This part closes the body of a small folding quadcopter from above. Datum: craft centre on the floor, nose toward −y, z up; mm.

- Meets the lower body at z 17.5. Half-widths there: 12.2 at y −67.7, 28.2 at −31.5, 18.3 at 19.2, 23.2 at 48.
- Supports four arm pivots from above at (±41, ±50.5): bore 4, arm top z 20.4. Links 9 wide swing 127° toward the waist from 34.2° off the x axis, and stop at both ends.
- Screws from below: 1.7 mm at each pivot, to z 21.2; 1.4 mm to z 22.3 at (±23.9, −31.3), (±16, −0.5), (±25.1, 32.3), (±17.8, 47.4).
- Holds two forward 3 mm lamps (x ±19.3, z 21.8), an 8.4 mm button (y −37.2) with a 3.8 mm neck back to y −30.5 and a leaf spring fixed at y −21, z 31, and a 31 mm aerial (y −52, z 27).
- Keeps 3 mm camera trunnions down at y −59.4, z 12. The barrel between them, 23 wide with its top at z 20.2, looks out at the nose, tilts 70° down from level, and stops against this part when level.
- Blades pass above z 36.5.
- Survives 1 m falls; 200,000 yearly.

The shell has to be skin, bearing and bracket at once, which at 200,000 a year points to one ABS moulding with walls of about 1 mm. The roof peaks at z 34, under the blades.

Half of each pivot post hangs from the roof to z 17.5, where its screw pulls it against the half below. Windows cut in the stubs let the links swing, and their ends are the stops. The wall that stops an open arm is doubled, and ribs carry its push to the post.

The eight screw bosses are tied to the side walls. Fingers reach down over the camera's trunnions, and two forks hold the aerial. Their slots open downward and widen toward the mouth, so a slot 0.8 mm wide at its top would be 0.84 mm where the 0.8 mm aerial lies, and the aerial could drop out. The slots are therefore 0.65 mm wide at their top, which leaves 0.69 mm at the aerial and pinches it by 0.11. Two ribs in the nose reach down to z 20.2, past the edge of the nose opening, and stop the camera's barrel within 0.6° of level. Ribs that ended with the opening at z 20.5 would be 0.3 mm too high, and the barrel would turn about 3.6° too far up. The button gets a keyhole opening with 0.2 mm round it and a stud for its spring. All this draws straight up and down. Only the lamp sockets face forward, and one slide forms both. Six shallow vents open through the roof.

The part in build123d (millimetres):

```python
"""Top shell."""

import functools
import math
from build123d import *

WALL = 1.0
COVER_WALL = 1.05
DRAFT = 0.6
SIDES = (1, -1)
BODY_SCREW = (1.4, 6, 1.1, 1.55, 2.8)
PIVOT_SCREW = (1.7, 9, 1.35, 1.85, 3.4)
SEAM = 17.5
NOSE_Y, TAIL_Y = -67.7, 60
PLAN = [(12.2, NOSE_Y, 0, 1.5), (24.4, -58, 1.6, 6), (28.2, -31.5, 2.5, 1.5), (20.4, -21, 2, 1), (18.3, 19.2, 1, 1), (23.5, 22.5, 1.8, 3), (23.2, 48, 8, 2), (14.5, 57.2, 10, 2)]
TAIL_RADIUS = 50
BROW_Z, BROW_WALL = 20.5, 2.1
ROOF = [(-70, 25.9, 12, 27.5, 0.25), (-58, 29, 12.2, 30.6, 0.28), (-46, 31.4, 12.6, 32.5, 0.28), (-34, 32.9, 13, 33.5, 0.28), (-22, 33.6, 13, 33.9, 0.31), (-10, 33.9, 13, 34, 0.42),
        (2, 34, 13.1, 34, 0.54), (14, 34, 13.3, 33.9, 0.64), (26, 33.8, 13.5, 33.6, 0.66), (38, 33, 13.4, 32.8, 0.65), (50, 31.6, 13.2, 31.3, 0.6), (62, 29.4, 13, 29, 0.55)]
SHOULDER_ROUND = 0.9
SHOULDER_FACET = [(24.2, -58, 25.4), (27.6, -31.5, 26.8), (22.2, -58, 27.8)]  # two points on its lower edge, one on its upper
CHEEK_PANEL, CHEEK_SINK = [(12.8, SEAM - 1), (23.2, SEAM - 1), (22.6, 26, 2.2), (12.8, 26.9)], 0.25
VENT_X, VENT_Y, VENT_LENGTH, VENT_FLOOR = (14.3, 19), (0.6, 11.2, 21.8), 6.4, 31.4
BUTTON_Y, BUTTON_D, BUTTON_NECK, BUTTON_END, BUTTON_GAP = -37.2, 8.4, 3.8, -30.5, 0.2
BUTTON_BASE = 31
BUTTON_STUD = -21
LAMP_X, LAMP_Y, LAMP_Z, LAMP_D, LAMP_SOCKET = 19.3, -58.2, 21.8, 3, (17, 22.6, 4.6)
SHELL_SCREWS = [(23.9, -31.3), (16, -0.5), (25.1, 32.3), (17.8, 47.4)]
SHELL_WEB = 1.2  # under each shell screw's head
PIVOT_X, PIVOT_Y, SWEEP, FOLD = 41, 50.5, 34.2, 127
STUB_ROOT, STUB_CORNER, STUB_TIP = (-30, 9.3), (1.8, 8.6), (5, 5.6)
STUB_EDGE = 22.4
STUB_TOP = 24.2
STUB_CROWN = (-20, 300)  # where it is highest, and its radius
FORK = (13.8, 20.6)
BUTTRESS, STOP_RIBS = [(0.4, -9), (6, -9), (6, -4), (3.3, -4), (3.3, -4.7)], (0, 50, 80)
POST_D, POST_PLAY, POST_CHAMFER, POST_SHOULDER, PIVOT_SCREW_SEAT = 4, 0.2, 0.4, 7, 12.2
LINK_HALF = 4.5
LINK_BOTTOM = 14
TILT_Y = -59.4
TILT_Z = 12
BARREL_TOP = 8.2
TRUNNION_D = 3
CASSETTE_HALF = 14.7
BAY_HALF = CASSETTE_HALF + 0.15
WHIP_D = 0.8
WHIP_PINCH = 0.15  # how much narrower than the aerial its slots are at their top
WHIP_Y = -52
WHIP_Z = 27
WHIP_FORK_X = 11
ARMS = {"FL": (1, -1, 45, 1), "FR": (-1, -1, 137, -1), "RL": (1, 1, 130, -1), "RR": (-1, 1, 48, 1)}


def tan(angle):
    return math.tan(math.radians(angle))


def polar(radius, angle, x=0, y=0):
    return x + radius * math.cos(math.radians(angle)), y + radius * math.sin(math.radians(angle))


def outline(corners, z, inset=0):
    """The wire at height z through corners (x, y, radius), anticlockwise, its sides moved in by inset: one number, or one a side."""
    count = len(corners)
    insets = inset if isinstance(inset, list) else [inset] * count
    points = [Vector(c[0], c[1], z) for c in corners]
    ways = [(points[(k + 1) % count] - points[k]).normalized() for k in range(count)]
    turns = []
    for k, corner in enumerate(corners):
        before, after = ways[k - 1], ways[k]
        sine = before.cross(after).Z
        point = points[k] + (after * insets[k - 1] - before * insets[k]) / sine
        if len(corner) < 3 or not corner[2]:
            turns.append([point])
            continue
        radius = max(corner[2] - math.copysign(1, sine) * (insets[k - 1] + insets[k]) / 2, 0.2)
        half = math.acos(before.dot(after)) / 2
        leg = radius * math.tan(half)
        turns.append([point - before * leg, point + (after - before).normalized() * (radius / math.cos(half) - radius), point + after * leg])
    edges = []
    for turn, following in zip(turns, turns[1:] + turns[:1]):
        if len(turn) > 1:
            edges.append(Edge.make_three_point_arc(*turn))
        if (following[0] - turn[-1]).length > 1e-6:
            edges.append(Edge.make_line(turn[-1], following[0]))
    return Wire(edges)


def stack(corners, *levels):
    """A solid through an outline at several levels (z, inset)."""
    return Solid.make_loft([outline(corners, z, inset) for z, inset in levels], ruled=True)


def prism(corners, root, tip, draft=DRAFT, inset=0):
    """An outline drawn from the height root to the height tip, narrowing by the draft."""
    return stack(corners, (root, inset), (tip, inset + abs(tip - root) * tan(draft)))


def rectangle(xs, ys, radius=0):
    (x0, x1), (y0, y1) = sorted(xs), sorted(ys)
    return [(x0, y0, radius), (x1, y0, radius), (x1, y1, radius), (x0, y1, radius)]


def about(middle, size):
    return middle - size / 2, middle + size / 2


def rib(xs, ys, root, tip, draft=DRAFT, radius=0):
    """A block that has the given sizes at its tip and grows toward its root."""
    return stack(rectangle(xs, ys, radius), (root, -abs(tip - root) * tan(draft)), (tip, 0))


def peg(x, y, d, root, tip, draft=DRAFT):
    """A round boss or core pin that is d across at its tip and grows toward its root."""
    plane, length = Plane((x, y, tip), x_dir=(1, 0, 0), z_dir=(0, 0, root - tip)), abs(tip - root)
    return Solid.make_cone(d / 2, d / 2 + length * tan(draft), length, plane) if draft else Solid.make_cylinder(d / 2, length, plane)


def pilot(x, y, screw, face, depth):
    """The pilot of a thread-forming screw, with its lead-in; depth is negative for a hole that goes down."""
    way = math.copysign(1, depth)
    return peg(x, y, screw[2] - abs(depth) * tan(DRAFT), face, face + depth) + peg(x, y, screw[2] - 0.1, face, face + way * 0.3, 40)


def arm_place(name):
    side, end = ARMS[name][:2]
    return Location((side * PIVOT_X, end * PIVOT_Y, 0), (0, 0, end * SWEEP if side > 0 else 180 - end * SWEEP))


def fold_way(name):
    """1 if the arm folds anticlockwise, seen from above."""
    return -ARMS[name][0] * ARMS[name][1]


def handed(corners, way):
    return corners if way > 0 else [(c[0], -c[1], *c[2:]) for c in reversed(corners)]


def handed_across(corners, way):
    return corners if way > 0 else [(-c[0], *c[1:]) for c in reversed(corners)]


BODY_PLAN = [c[:3] for c in PLAN] + [(0, TAIL_Y, TAIL_RADIUS)] + [(-c[0], *c[1:3]) for c in reversed(PLAN)]
BODY_LEANS = [c[3] for c in PLAN] + [c[3] for c in reversed(PLAN)] + [1]
STUB_PLAN = [(x, -y) for x, y in (STUB_ROOT, STUB_CORNER, STUB_TIP)] + [STUB_TIP, STUB_CORNER, STUB_ROOT]


@functools.cache
def under_roof(depth=0):
    """All that lies more than depth under the roof."""
    sections = []
    for y, middle, crease, height, fall in ROOF:
        drop = depth * (1.04 if y < -40 else 1)
        edge = Vector(crease, y, height - drop * math.hypot(1, fall))
        dish = [Vector(f * crease, y, middle - drop + (height - middle) * f**4 - (height - drop - edge.Z) * f**4) for f in (-1, -0.75, -0.5, -0.25, 0, 0.25, 0.5, 0.75, 1)]
        low = edge.Z - fall * (31 - crease)
        rest = [dish[-1], Vector(31, y, low), Vector(31, y, 8), Vector(-31, y, 8), Vector(-31, y, low), dish[0]]
        sections.append(Wire([Edge.make_spline(dish, parameters=list(range(9))), *(Edge.make_line(a, b) for a, b in zip(rest, rest[1:]))]))
    return Solid.make_loft(sections)


def upper_walls(walls, bottom):
    return stack(BODY_PLAN, *((z, [w + (z - SEAM) * tan(lean) for w, lean in zip(walls, BODY_LEANS)]) for z in (bottom, 36)))


@functools.cache
def upper_body(depth=0):
    """The body above the seam, depth inside its skin; a room reaches below the seam. Cheeks and brow have thicker walls."""
    cheek = WALL + CHEEK_SINK
    walls = [cheek, *[WALL] * (len(BODY_PLAN) - 3), cheek, BROW_WALL]
    return (upper_walls([depth * wall / WALL for wall in walls], SEAM - depth) & under_roof(depth)).solid()


def shoulder_facets(depth=0):
    """What the chamfer along each front shoulder takes away."""
    front, rear, top = map(Vector, SHOULDER_FACET)
    plane = Plane(front, x_dir=rear - front, z_dir=(rear - front).cross(top - front))
    facet = Solid.make_box(42, 9, 5, Plane(plane.from_local_coords((-6, -1.5, -depth)), x_dir=plane.x_dir, z_dir=plane.z_dir))
    return [facet, facet.mirror(Plane.YZ)]


@functools.cache
def upper_stub(depth=0):
    stub = stack(STUB_PLAN, (SEAM - depth, depth), (STUB_EDGE - 0.4 * depth, depth + 0.09), (STUB_TOP + 0.3 - depth, 2 + 0.4 * depth))
    crown = Solid.make_cylinder(STUB_CROWN[1] - depth, 24, Plane((STUB_CROWN[0], -12, STUB_TOP - STUB_CROWN[1]), x_dir=(1, 0, 0), z_dir=(0, 1, 0)))
    return (stub & crown).solid()


def fork_window(name, jaw):
    """The opening that the link swings in, from the seam to a jaw. Its two ends are the stops of the fold."""
    gap = LINK_HALF + 0.04
    stop = [polar(gap, FOLD + 90, *polar(r, FOLD)) for r in (20, 0)]
    corners = [(0, -gap), (9, -gap), (9, stop[0][1]), *stop]
    way = math.copysign(1, jaw - SEAM)
    return arm_place(name) * stack(handed(corners, fold_way(name)), (SEAM - way, -tan(DRAFT)), (jaw, abs(jaw - SEAM) * tan(DRAFT) * (way > 0)))


def stop_buttresses(root, tip):
    """The wall that stops each arm open is doubled, against a hand that pushes the arm on"""
    return [arm_place(name) * stack(handed(BUTTRESS, fold_way(name)), (root, -abs(tip - root) * tan(DRAFT)), (tip, 0)) for name in ARMS]


def camera_notch():
    return rib((-BAY_HALF, BAY_HALF), (NOSE_Y - 2, TILT_Y - 3), SEAM - 1, BROW_Z)


def vent_pockets():
    return [rib((s * VENT_X[0], s * VENT_X[1]), about(y, VENT_LENGTH), 36, VENT_FLOOR, 2) for s in SIDES for y in VENT_Y]


def lamp_bores(length=12):
    inner, outer, height = LAMP_SOCKET
    sockets = [rib((s * inner, s * outer), about(LAMP_Z, height), -LAMP_Y + length, 1.4 - LAMP_Y, radius=height / 2 - 0.05) for s in SIDES]
    return [Plane.XZ * (socket + peg(s * LAMP_X, LAMP_Z, LAMP_D + 0.08, 1.4 - LAMP_Y, -LAMP_Y, 0)) for s, socket in zip(SIDES, sockets)]


def cheek_panels(length=12):
    """The shallow panel round each lamp."""
    floor = upper_walls([CHEEK_SINK] * len(BODY_PLAN), SEAM - 2)
    return [Plane.XZ * prism(handed_across(CHEEK_PANEL, s), -LAMP_Y + length, -LAMP_Y - 0.5, inset=(12 - length) * tan(DRAFT)) - floor for s in SIDES]


def half_post(root):
    """Half of a fold's post, from a jaw to the seam, where the screw draws it against the other half."""
    way = math.copysign(1, SEAM - root)
    d, neck = POST_D - POST_PLAY - way * (SEAM - LINK_BOTTOM) * 2 * tan(DRAFT), SEAM - way * POST_CHAMFER
    return peg(0, 0, d, root, neck) + peg(0, 0, d - 2 * POST_CHAMFER, neck, SEAM, 45)


def keyhole(grow=0):
    with BuildSketch(Plane.XY.offset(BUTTON_BASE)) as plan:
        with Locations((0, BUTTON_Y)):
            Circle(BUTTON_D / 2 + grow)
            Rectangle(BUTTON_NECK + 2 * grow, BUTTON_END - BUTTON_Y + grow, align=(Align.CENTER, Align.MIN))
    return plan.sketch


def radial(x, angle, radii, width, root, tip, draft=DRAFT):
    """A rib or slot that points away from the axis at x."""
    return Location((x, 0, 0), (0, 0, angle)) * rib(radii, about(0, width), root, tip, draft)


with BuildPart() as skin:
    add(upper_body())
    fillet([e for e in skin.edges() if e.bounding_box().min.Z > SEAM + 3 and e.length < 100], SHOULDER_ROUND)
    add(shoulder_facets(), mode=Mode.SUBTRACT)
    add([arm_place(name) * upper_stub() for name in ARMS])
with BuildPart() as room:
    add([upper_body(COVER_WALL) - shoulder_facets(COVER_WALL), *(arm_place(name) * upper_stub(WALL) for name in ARMS)])
    # Screw bosses, each tied to the side wall
    for x, y in SHELL_SCREWS:
        add([peg(s * x, y, 3.3, 35, SEAM - 2) + rib((s * x, s * (x + 5)), about(y, 0.9), 35, SEAM - 2) for s in SIDES], mode=Mode.SUBTRACT)
    add(stop_buttresses(STUB_TOP, SEAM - 2), mode=Mode.SUBTRACT)
    # Ribs carry the push on each open stop to its post
    add([arm_place(name) * radial(0, -fold_way(name) * angle, (2, 8), 1.1, STUB_TOP, FORK[1] + 0.1) for name in ARMS for angle in STOP_RIBS], mode=Mode.SUBTRACT)
    # Floors of the vents
    add([rib((s * (VENT_X[0] - WALL), s * 24), about(y, VENT_LENGTH + 2 * WALL), 35, VENT_FLOOR - WALL) for s in SIDES for y in VENT_Y], mode=Mode.SUBTRACT)
    # Plates that hold the lamps
    add([rib((s * (LAMP_X - 3), s * 26), (LAMP_Y - 1.4, LAMP_Y - 0.12), 32, LAMP_Z - 3) for s in SIDES], mode=Mode.SUBTRACT)
    # Two forks pinch the Wi-Fi aerial, which lies across the nose
    for x in (WHIP_FORK_X, -WHIP_FORK_X):
        add(rib(about(x, 1.1), about(WHIP_Y, 3.2), 33, WHIP_Z - 1) - rib(about(x, 3), about(WHIP_Y, WHIP_D - WHIP_PINCH), WHIP_Z - 1.1, WHIP_Z + WHIP_D / 2, 3), mode=Mode.SUBTRACT)
with BuildPart() as shell:
    add(skin.part)
    add(room.part, mode=Mode.SUBTRACT)
    add([camera_notch(), *(fork_window(name, FORK[1]) for name in ARMS)], mode=Mode.SUBTRACT)
    # Upper halves of the pivot posts
    post = peg(0, 0, POST_SHOULDER, STUB_TOP - 1.5, FORK[1] - 0.1) + half_post(FORK[1]) - pilot(0, 0, PIVOT_SCREW, SEAM, PIVOT_SCREW_SEAT + PIVOT_SCREW[1] + 0.9 - SEAM)
    add([arm_place(name) * post for name in ARMS])
    add([pilot(s * x, y, BODY_SCREW, SEAM, BODY_SCREW[1] - SHELL_WEB + 1) for s in SIDES for x, y in SHELL_SCREWS], mode=Mode.SUBTRACT)
    # Fingers that keep the camera's trunnions in their slots
    add([rib((s * 12.7, s * 14.4), about(TILT_Y, TRUNNION_D - 0.3), 33, TILT_Z + TRUNNION_D / 2 + 0.2) & under_roof(WALL / 2) for s in SIDES])
    # Two ribs on which the camera barrel stops; they reach below the edge of the nose opening
    add([rib(about(s * 6, 0.9), (NOSE_Y + BROW_WALL / 2, TILT_Y - 4.4), 30, TILT_Z + BARREL_TOP) & under_roof(WALL / 2) for s in SIDES])
    # Vents, each open at its rear end, and the lamp sockets
    add(vent_pockets(), mode=Mode.SUBTRACT)
    add([rib((s * (VENT_X[0] + 0.05), s * (VENT_X[0] + 2.2)), (y + VENT_LENGTH / 2 - 1.6, y + VENT_LENGTH / 2 - 0.1), VENT_FLOOR + 0.5, VENT_FLOOR - 1.5, 0) for s in SIDES for y in VENT_Y], mode=Mode.SUBTRACT)
    add(lamp_bores() + cheek_panels(), mode=Mode.SUBTRACT)
    # Opening for the power button, and the stud that its spring is fixed on
    extrude(keyhole(BUTTON_GAP), 4, mode=Mode.SUBTRACT)
    add([peg(0, BUTTON_STUD, 3, 33.2, BUTTON_BASE), peg(0, BUTTON_STUD, 1.6, BUTTON_BASE + 0.5, BUTTON_BASE - 1.4, 0)])

result = shell.part
```
